- Carries a 260 g camera head under four rubber isolators and joins it to a small vertical slide in an aircraft's nose.
- Datum: the head's pan axis, and the level face that the isolators bear on from below.
- Isolators: 12 mm across, M3 studs, on a 76 mm circle at 45° to the aircraft's length.
- Slide: an upright face 67 mm behind the axis, 22 mm wide, from 3.5 to 21 mm below the datum, with two M3 threads at ±6 mm, 11 mm below.
- Roof: 3.8 mm above the datum at 28 mm from the centreline.
- In a hard landing the isolators reach their stops; I estimate 200 N downward on the axis. The arm must not stay bent.
- Stiffness: at least 40 N/mm, so that the isolators and not the arm set the head's frequency.
- Made 60 times a year.

The roof leaves no height for ribs, so the arm is a flat plate with a leg at its rear end. It is milled in one piece from 6061-T6, because the plate is 3 mm thick and the leg 5; the corner between them has a 3 mm inside radius.

Width gives the strength. The leg and the corner are 56 mm wide, and the plate spreads to 64 mm round the isolators. In a hard landing the plate at the corner sees 200 N × 62 mm = 12.4 N·m on 84 mm³, or 148 MPa against a yield of 240.

The weak place is lower down. The slide backs only 22 mm of the leg's 56 mm width, so stress gathers round its two screws. The moment at the leg's middle is 200 N × 64.5 mm = 12.9 N·m. Even if it spreads at 45° from the leg's foot, only 40 mm less two 3.4 mm holes carry it. A leg of 3 mm 5052-H32 sheet would have 50 mm³ and 259 MPa there, a third over its yield of about 195, and would stay bent. At 5 mm, the extra 2 mm toward the axis, the leg has 138 mm³ and 93 MPa, or 204 if the backed 22 mm carry it alone, against a yield of 240. A drop test has to show that it stays straight there. The screws into the slide are M3 × 10, 2 mm longer than a 3 mm leg would need, so that 5 mm of thread still hold.

The isolators' studs screw into M3 threads in the plate, which saves nuts under the roof. A 44 mm window on the axis removes 12 g; beside it 20 mm of width remain, enough for the front pair's share.

The part in build123d (millimetres):

```python
"""Lift arm. Carries the gimbal's dampers. The origin is on the pan axis, on its underside."""

import math
from build123d import *

CLEAR = {2: 2.4, 3: 3.4, 4: 4.5, 5: 5.5}  # clearance holes
BAY_END = 300
TURRET_X = 381
SLIDE_DEPTH = 14
ARM_T, ARM_HALF, ARM_LEG, ARM_SCREW, ARM_WINDOW = 3, 32, 20, (6, 11), 44  # screw: from the middle, under the arm
ARM_NECK = 28
ARM_LEG_T = 5  # thicker than the plate, for a hard landing bends the leg at the slide's screws
DAMPER_PCD = 76


def cos(angle):
    return math.cos(math.radians(angle))


def sin(angle):
    return math.sin(math.radians(angle))


def round_bar(d, start, end, mode=Mode.ADD):
    way = Vector(end) - Vector(start)
    with Locations(Plane(start, z_dir=way)):
        Cylinder(d / 2, way.length, align=(Align.CENTER, Align.CENTER, Align.MIN), mode=mode)


def bore(d, start, end):
    round_bar(d, start, end, Mode.SUBTRACT)


def along_y(y):
    """The plane square to the y axis at y, with the piece's x and z as its axes; extrude by a negative amount to go toward +y."""
    return Plane.XZ.offset(-y)


def outline(corners, plane=Plane.XY):
    """A sketch through corners (u, v) or (u, v, radius)."""
    with BuildSketch(plane) as sketch:
        Polygon(*[c[:2] for c in corners], align=None)
        if sketch.faces()[0].normal_at().Z < 0:
            Polygon(*[c[:2] for c in corners[::-1]], align=None, mode=Mode.REPLACE)
        for u, v, *radius in corners:
            if radius and radius[0]:
                fillet(sketch.vertices().sort_by_distance((u, v, 0))[0], radius[0])
    return sketch.sketch


def prism(corners, zs, mode=Mode.ADD):
    extrude(outline(corners, Plane.XY.offset(zs[0])), zs[1] - zs[0], mode=mode)


def prism_y(corners, ys, mode=Mode.ADD):
    """corners are (x, z)."""
    extrude(outline(corners, along_y(ys[0])), ys[0] - ys[1], mode=mode)


def circle_of(pcd, count=4, start=45):
    return [(pcd / 2 * cos(start + 360 * k / count), pcd / 2 * sin(start + 360 * k / count)) for k in range(count)]


ARM_BACK = BAY_END + SLIDE_DEPTH - TURRET_X  # the face that lies on the lift's carriage


def arm_plan(rear):
    neck = [(rear, ARM_NECK), (ARM_BACK + 4 * ARM_T, ARM_NECK, 8), (-ARM_HALF, ARM_HALF, 5), (ARM_HALF, ARM_HALF, 5)]
    return [*neck, *((x, -y, *radius) for x, y, *radius in neck[::-1])]


leg = ARM_BACK + ARM_LEG_T
with BuildPart() as arm:
    prism_y([(ARM_HALF, 0), (ARM_HALF, ARM_T), (ARM_BACK, ARM_T, 2 * ARM_T), (ARM_BACK, -ARM_LEG), (leg, -ARM_LEG), (leg, 0, ARM_T)], (-ARM_HALF, ARM_HALF))
    prism(arm_plan(ARM_BACK), (-ARM_LEG, ARM_T), Mode.INTERSECT)
    bore(ARM_WINDOW, (0, 0, 0), (0, 0, ARM_T))
    for x, y in circle_of(DAMPER_PCD):
        bore(3, (x, y, 0), (x, y, ARM_T))
    for hand in (1, -1):
        bore(CLEAR[3], (ARM_BACK, hand * ARM_SCREW[0], -ARM_SCREW[1]), (leg, hand * ARM_SCREW[0], -ARM_SCREW[1]))

result = arm.part
```
